Carries the pedal deck of a moving driving simulator and keeps the rider's feet from slipping out sideways. Datum: top front edge of the floor frame's front tube, at mid width; y forward, z up, mm.

- Front tube: 50 high, below the datum; weld to its front face.
- Corner plates: 5 thick, on top of the frame under both struts, reaching forward to y -5.
- Seat struts: 40 square tubes at x ±220. Their front faces pass y -38 at z 5 and lean back at 50°. They may be welded to.
- Pedal deck: 434 wide, 5 thick, top at z 90, from y -77 to 247. It is welded in at its sides.
- Side guards at least 120 above the deck.
- Brake force: 500 N forward, 180 above the deck.
- Moving legs pass in front: below the deck, the floor must end within y 180 and be no wider than ±185 there.
- Low mass matters, since all of it is shaken.
- 60 a year.

Floor and guards come from one blank of 3 mm S235, laser-cut, with both side walls folded up. The walls stand 434 mm apart inside, so the deck drops between them and is welded to both. They rise 135 mm above it, and slope down toward the rider only behind it: their upper rear corners lie at y -77, over the deck's rear edge, where their 40 mm rounding leaves 123 mm. With these corners 45 mm further forward, the walls would miss the 120 mm asked for over the deck's rear 35 mm, and stand only 65 mm high at its rear edge. The upper front corners are rounded to only 10 mm, which leaves 125 mm at the deck's front edge; 40 mm would miss the need over its front 9 mm, and leave 95 mm at the edge.

Each wall's rear edge follows the strut's slope for 107 mm and is welded there. That joint takes the brake force: half of 500 N, 225 mm above the weld's middle, is 56 N m. On a 3 × 107 mm section this is 10 MPa, without counting the weld to the floor tube.

The floor narrows from the bend to 330 mm and ends at y 160, clear of the legs. From y 55, where the bend ends, the walls' lower edges slope up to the deck. Eleven 52 mm holes save half a kilogram.

CAD program (FreeCAD, mm):

```python
"""Pedal tray. A perforated floor with both side walls folded up; y runs forward from the floor's front tube, and z up from the tray's underside, 11 below the datum.
Deck, guards and struts are first placed from the frame's middle and from the ground."""

import math
import FreeCAD as App
import Part
from FreeCAD import Vector


def cos(angle):
    return math.cos(math.radians(angle))


def tan(angle):
    return math.tan(math.radians(angle))


def hexagon_apothems(long, short):
    """From the middle to the long and to the short sides of a three-cornered hexagon."""
    return (long + 2 * short) * tan(30) / 2, (2 * long + short) * tan(30) / 2


SHEET = 3
PLATE = 5
FLOOR_LONG, FLOOR_SHORT, FLOOR_TUBE, FLOOR_Z = 725, 222, 50, 760
FLOOR_TOP = FLOOR_Z + FLOOR_TUBE
FLOOR_LONG_R = hexagon_apothems(FLOOR_LONG, FLOOR_SHORT)[0]
HOLE_D, HOLE_PITCH = 52, 68  # the floor's round holes
PEDAL_TRAY_W, PEDAL_TRAY_Z, PEDAL_HOLES_Y = 440, FLOOR_TOP - 11, 52
PEDAL_TRAY_BEND, PEDAL_TRAY_NOSE = 55, (165, 160)  # its floor narrows and ends, so that no mix of strokes brings it to a leg
PEDAL_DECK_Y, PEDAL_DECK_Z, GUARD_TOP, GUARD_KNEE, GUARD_REAR = (260, 585), 900, 1035, 525, 260  # a heel plate between walls that keep the feet in, at least 120 high along all of it
DECK = FLOOR_TOP + PLATE
FRAME_TUBE = 40
STRUT_Y = 268
STRUT_LEAN = 50


def holes(points, d, z0, z1):
    return [Part.makeCylinder(d / 2, z1 - z0, Vector(x, y, z0)) for x, y in points]


def staggered(y, step, counts):
    """Rows of round holes, each shifted by half a pitch."""
    return [((k - (count - 1) / 2) * HOLE_PITCH, y + step * row) for row, count in enumerate(counts) for k in range(count)]


def rounded_flat(corners, extrusion):
    """An outline of (point, radius) corners, extruded along a vector."""
    edges = []
    last = corners[-1][0]  # the last corner is always sharp
    for i, (corner, radius) in enumerate(corners):
        start = end = corner
        if radius:
            back = (corners[i - 1][0] - corner).normalize()
            ahead = (corners[(i + 1) % len(corners)][0] - corner).normalize()
            half = back.getAngle(ahead) / 2
            start = corner + back * (radius / math.tan(half))
            end = corner + ahead * (radius / math.tan(half))
            middle = corner + (back + ahead).normalize() * (radius / math.sin(half) - radius)
        if not last.isEqual(start, 1e-6):
            edges.append(Part.LineSegment(last, start).toShape())
        if radius:
            edges.append(Part.Arc(start, middle, end).toShape())
        last = end
    return Part.Face(Part.Wire(edges)).extrude(extrusion)


def strut_front(z):
    """y of the seat struts' front faces at that height."""
    return STRUT_Y + FRAME_TUBE / 2 / cos(STRUT_LEAN) - (z - DECK) * tan(STRUT_LEAN)


TRAY_HALF, GUARD_FOOT, GUARD_SILL, GUARD_HEEL = PEDAL_TRAY_W / 2 - 2 * SHEET, PEDAL_TRAY_Z + 2 * SHEET, PEDAL_DECK_Z - PLATE - 6, DECK + 5
TRAY_FLOOR = [(TRAY_HALF, PEDAL_TRAY_BEND, 0), (*PEDAL_TRAY_NOSE, 20)]
GUARD = [(y - FLOOR_LONG_R, z - PEDAL_TRAY_Z, r) for y, z, r in (  # a side wall; its rear edge is welded along the seat strut
    (FLOOR_LONG_R, GUARD_FOOT, 0), (FLOOR_LONG_R, GUARD_HEEL, 3), (strut_front(GUARD_HEEL), GUARD_HEEL, 0), (strut_front(GUARD_SILL), GUARD_SILL, 0), (GUARD_REAR, GUARD_TOP, 40),
    (PEDAL_DECK_Y[1], GUARD_TOP, 10), (PEDAL_DECK_Y[1], GUARD_SILL, 3), (GUARD_KNEE, GUARD_SILL, 20), (FLOOR_LONG_R + PEDAL_TRAY_BEND, GUARD_FOOT, 0))]

# the folded strip, with its bends up to the side walls
half_w = PEDAL_TRAY_W / 2
bend = [(-half_w, 2 * SHEET, 0), (-half_w, 0, 2 * SHEET), (half_w, 0, 2 * SHEET), (half_w, 2 * SHEET, 0),
        (half_w - SHEET, 2 * SHEET, 0), (half_w - SHEET, SHEET, SHEET), (-half_w + SHEET, SHEET, SHEET), (-half_w + SHEET, 2 * SHEET, 0)]
tray = rounded_flat([(Vector(x, 0, z), r) for x, z, r in bend], Vector(0, PEDAL_TRAY_BEND, 0))

nose = [*TRAY_FLOOR, *[(-x, y, r) for x, y, r in reversed(TRAY_FLOOR)]]
flats = [rounded_flat([(Vector(x, y, 0), r) for x, y, r in nose], Vector(0, 0, SHEET))]
for x in (-PEDAL_TRAY_W / 2, PEDAL_TRAY_W / 2 - SHEET):
    flats.append(rounded_flat([(Vector(x, y, z), r) for y, z, r in GUARD], Vector(SHEET, 0, 0)))

tray = tray.multiFuse(flats).removeSplitter()
tray = tray.cut(holes(staggered(PEDAL_HOLES_Y, HOLE_PITCH, (6, 5)), HOLE_D, 0, SHEET))

result = tray.removeSplitter()
Part.show(result)
```
